The spindle of a precision turntable runs in two angular-contact bearings inside a steel sleeve, and their outer rings must be clamped from the table side. Heights are from the sleeve's face. The rings are 180 mm across and start nominally 5 mm below it; the true depth varies from set to set. The sleeve's flange is 244 mm across, with eight M6 threads on a 222 mm circle. The spindle is 136 mm across where it passes, and widens to a 176 mm collar that ends 6 mm above the face. The tabletop turns 19 mm above the face. Dust must be kept out without any rubbing, which would disturb very slow rotation. The table may hang upside down, loading the bearings with 1.1 kN. Twenty are needed yearly.

Clamping has to be firm without squeezing the rings out of round. The cap therefore seats on the sleeve, and its 179.9 mm spigot is ground only 0.03 mm longer than the depth measured to its own bearing set. It is turned from C45 tube, drilled, ground to fit and blackened.

The spigot presses only on the outer rings, through a land from 168 mm outwards. Eight M6 screws in 6.6 mm holes spread the clamping force evenly.

A labyrinth replaces a lip seal. The bore is 137 mm round the 136 mm spindle, and a counterbore of 177 mm, 4 mm deep, takes in the last 2 mm of the 176 mm collar. Both radial gaps are 0.5 mm and nothing touches.

The plate is 8 mm thick. With 6 mm screw heads it reaches 14 mm, which leaves 5 mm under the turning table.

The part in build123d (millimetres):

```python
"""Spin cap. z = 0 is the sleeve's face, and z runs down into the sleeve, so the side toward the table has negative z."""

import math
from collections import namedtuple
from functools import cache
from build123d import *

Thread = namedtuple("Thread", "pitch clear counterbore")
METRIC = {3: Thread(0.5, 3.4, 6.5), 4: Thread(0.7, 4.5, 8), 5: Thread(0.8, 5.5, 10), 6: Thread(1, 6.6, 11), 8: Thread(1.25, 9, 15),
          10: Thread(1.5, 11, 18), 12: Thread(1.75, 13.5, 20), 16: Thread(2, 17.5, 26)}
EDGE = 0.5  # broken edges
LEAD = 1  # lead-in chamfers


def polar(r, angle):
    return (r * math.cos(math.radians(angle)), r * math.sin(math.radians(angle)))


def circle_of(d, count, start=0):
    return [polar(d / 2, start + k * 360 / count) for k in range(count)]


Bearings = namedtuple("Bearings", "bore od width spacer slack sleeve_d flange_d pcd screws cap_d shoulder_d collar_d nut_d nut_t")
SPIN_SET = Bearings(120, 180, 28, 30, 0, 200, 244, 222, 8, 238, 136, 176, 155, 20)  # 7024 P4, back to back
RING_LAND = 12
CAP_T, CAP_SPIGOT, LABYRINTH, LABYRINTH_DEPTH = 8, 5, 1, 4
CAP_NIP = 0.03  # a cap seats on its sleeve; its spigot is ground so much longer than the depth measured to its own set of rings
DOWN = (Align.CENTER, Align.CENTER, Align.MAX)


def face_at(z, below=False):
    """A work plane at that height; holes go into the piece under it, or over it for a face that looks down."""
    return Plane((0, 0, z), (1, 0, 0), (0, 0, -1 if below else 1))


def on(plane, points):
    """Places on a work plane; on a level one, the points keep the piece's own x and y."""
    flip = -1 if plane.z_dir.Z < -0.99 else 1
    return [plane.location * Pos(x, flip * y) for x, y in points]


def holes(plane, points, d, depth):
    with Locations(*on(plane, points)):
        Cylinder(d / 2, depth, align=DOWN, mode=Mode.SUBTRACT)


def broken(section):
    """The points (r, z) of a turned section, from corners (diameter, z) or (diameter, z, chamfer)."""
    plain, points = [Vector(c[0] / 2, c[1]) for c in section], []
    for k, corner in enumerate(section):
        here, near = plain[k], (plain[k - 1], plain[(k + 1) % len(plain)])
        points += [here + (p - here).normalized() * corner[2] for p in near] if len(corner) > 2 else [here]
    return [(p.X, p.Y) for p in points]


def half_section(section):
    with BuildSketch(Plane.XZ) as sketch:
        with BuildLine():
            Polyline(*broken(section), close=True)
        make_face()
    return sketch.sketch


def cap_screws(s):
    return circle_of(s.pcd, s.screws, 180 / s.screws)


def cap_section(s):
    """The spigot clamps the outer rings; bore and counterbore form a labyrinth with the shaft's collar."""
    top, end, bore, mouth = -CAP_T, CAP_SPIGOT + CAP_NIP, s.shoulder_d + LABYRINTH, s.collar_d + LABYRINTH
    return [(mouth, top, EDGE), (s.cap_d, top, LEAD), (s.cap_d, 0, EDGE), (s.od - 0.1, 0), (s.od - 0.1, end, EDGE),
            (s.od - RING_LAND, end, EDGE), (s.od - RING_LAND, 1), (bore, 1, EDGE), (bore, top + LABYRINTH_DEPTH, EDGE), (mouth, top + LABYRINTH_DEPTH)]


def bearing_cap(s):
    with BuildPart() as part:
        revolve(half_section(cap_section(s)))
        holes(face_at(0), cap_screws(s), METRIC[6].clear, CAP_T)
    return part.part


@cache
def make_spin_cap():
    return bearing_cap(SPIN_SET)


result = make_spin_cap()
```
